In a toy drive one wheel may turn forward but never back relative to the gear case, and this part holds it. Forward is clockwise, seen from the wheel toward the case. From the floor of a hexagonal socket in the case, 4.8 mm across flats and 1.5 mm deep, the wheel's web stands 3.4 mm away; around it the wheel carries 19 saw teeth between radii of 5.15 and 4.85 mm, and the wheel's 3.2 mm hub passes through the middle to the socket's floor. A child who pushes the toy backward puts 15 mN·m on the wheel, forward running must cost little torque and wear, there is no room for separate springs, and 200,000 are needed each year.

With no room for separate springs, the pawls must be their own. Moulded PA6 is tough enough to flex at every tooth, and one shot makes hub and pawls together.

Two opposite pawls, each 0.6 mm thick and 1.5 mm wide, run straight to tips at 5.2 mm radius, 0.05 mm beyond the tooth roots, so they always rest on the teeth. They take the load end on, and one may carry it all. Its line passes 3.25 mm from the axis: 15 mN·m / 3.25 mm = 4.6 N on 0.9 mm² is 5.1 MPa, which is still low for PA6. Passing a tooth bends a tip 0.58 mm, or 1.5 × 0.6 × 0.58 / 6.6² = 1.2 % strain. That is close to what PA6 recovers from, so the slits run deep and end round; set after long running must be measured.

The hexagon is 4.7 mm across flats with a 3.5 mm bore, clear of the turning hub. The pawls keep 0.2 mm from case and web, and their tips are bevelled for entry.

CAD program (CadQuery, mm):

```python
"""Backstop. Its hexagon sits in the gear case, and the wheel's hub passes through it.

z = 0 is the pawls' face toward the case, 1.7 from the socket's floor; z runs toward the wheel's web.
"""

import math
import cadquery as cq

LEAD_IN = 0.3
WHEEL_IN = 10.8
DIMPLE_D, DIMPLE_DEPTH = 1.2, 0.35  # sinks the stub of a gate below a running face
PAWL_GATE = (-2.6, 1.2)
RATCHET_ROOT = 5.15
PAWL_T, PAWL_W, PAWL_SLIT, PAWL_ROOT, PAWL_BACK, PAWL_ANGLE, PAWL_PRELOAD, PAWL_SIDE = 0.6, 1.5, 0.6, -2.3, -3.8, 40, 0.05, 0.2
BACKSTOP_AF, BACKSTOP_IN, FREE_HUB_D = 4.7, 7.5, 3.2
WEB_IN = WHEEL_IN + 0.1
BACKSTOP_Y = WEB_IN - PAWL_SIDE - PAWL_W


def polar(radius, angle):
    return (radius * math.cos(math.radians(angle)), radius * math.sin(math.radians(angle)))


def dimple(at, z, way):
    """The hollow round a gate, in the face at z; it goes in that way."""
    floor = DIMPLE_D / 2 - DIMPLE_DEPTH * math.tan(math.radians(20))
    return cq.Workplane(obj=cq.Solid.makeCone(DIMPLE_D / 2, floor, DIMPLE_DEPTH, cq.Vector(*at, z), cq.Vector(0, 0, way)))


def pawls(nose, way):
    """A hub with two springy pawls, whose tips stop the wheel from turning backward about it. The tips are bevelled at the face nose, that way in."""
    hub, tip = BACKSTOP_AF / 2, RATCHET_ROOT + PAWL_PRELOAD
    under, over, slope = hub + PAWL_SLIT, hub + PAWL_SLIT + PAWL_T, math.tan(math.radians(PAWL_ANGLE))
    tip_x, tip_y = polar(tip, PAWL_ANGLE)

    profile = cq.Workplane("XY").moveTo(PAWL_ROOT, under)
    for s in (1, -1):
        profile = (
            profile.lineTo(s * under / slope, s * under)
            .lineTo(s * tip_x, s * tip_y)
            .lineTo(s * (tip_x - 0.3), s * over)
            .lineTo(s * PAWL_BACK, s * over)
            .lineTo(s * PAWL_BACK, 0)
            .lineTo(-s * hub / math.sqrt(3), -s * hub)
            .lineTo(-s * PAWL_ROOT, -s * hub)
            .threePointArc(
                (s * (PAWL_SLIT / 2 - PAWL_ROOT), -s * (hub + PAWL_SLIT / 2)),
                (-s * PAWL_ROOT, -s * under),
            )
        )

    def corners(x, y):
        near = cq.selectors.NearestToPointSelector
        return near((x, y, PAWL_W / 2)) + near((-x, -y, PAWL_W / 2))

    part = (
        profile.close()
        .extrude(PAWL_W)
        .edges(corners(PAWL_BACK, over))
        .fillet(1.5)
        .edges(corners(PAWL_BACK, 0))
        .fillet(0.8)
    )
    bevel = (
        cq.Workplane("XZ", origin=(0, 0, nose))
        .polyline([(tip - LEAD_IN - 0.1, -way * 0.1), (tip + 0.1, way * (LEAD_IN + 0.1)), (tip + 0.1, -way * 0.1)])
        .close()
        .revolve(360, (0, 0, 0), (0, 1, 0))
    )
    return part.cut(bevel).cut(dimple(PAWL_GATE, nose, way))


hexagon = (
    cq.Workplane("XY")
    .polygon(6, 2 * BACKSTOP_AF / math.sqrt(3))
    .extrude(BACKSTOP_IN - BACKSTOP_Y)
)

backstop = (
    pawls(PAWL_W, -1)
    .union(hexagon)
    .faces(">Z")
    .workplane(origin=(0, 0, 0))
    .hole(FREE_HUB_D + 0.3)
)

result = backstop
```
